- A servo motor has no rubbing seal at its output shaft. This part turns with the shaft and keeps splashes and dust from the front bearing.
- Datum: mounting face, z toward the motor's rear.
- Shaft: 20.01 mm across from z −4.5 rearward; 19 mm ahead of that, the side from which the part is fitted.
- Bearing: its inner ring's face lies at z 0.5 and is 27 mm across. The outer ring stands still.
- Flange: a 25.8 mm opening from z −3, its front, to z −1.
- Speed up to 4500 r/min; no outside load; damp workshop air.
- 20,000 a year.

The part has to nearly close the flange's opening without touching it. A 25 mm ring leaves a gap of 0.4 mm all round over the opening's 2 mm length. At 4500 r/min its rim moves at 5.9 m/s and throws drops outward.

It is turned from stainless 303, since it is exposed to damp and a coating would alter the press fit. The bore is 19.98 mm, which gives 0.03 mm of grip on the seat yet slides freely over the 19 mm shaft end.

The ring is 3.5 mm long. Its rear face rests on the bearing's inner ring, inside that ring's 27 mm face, so it cannot rub on the outer ring. Its front face ends flush with the flange at z −3. The rear edges have 0.3 mm chamfers; the one in the bore leads it onto the seat.

CAD program (CadQuery, mm):

```python
"""Slinger."""

import cadquery as cq

PILOT_H = 3
FRONT_BEARING, FRONT_BEARING_Z = (20, 42, 12, 27), 0.5
SEAT_GRIP = 0.01
SLINGER_D = 25
PRESS = 0.03


bore, r, c = (FRONT_BEARING[0] + SEAT_GRIP - PRESS) / 2, SLINGER_D / 2, 0.3
slinger = (
    cq.Workplane("XY", origin=(0, 0, -PILOT_H))
    .circle(r)
    .circle(bore)
    .extrude(PILOT_H + FRONT_BEARING_Z)
    .faces(">Z")
    .edges()
    .chamfer(c)
)

result = slinger
```
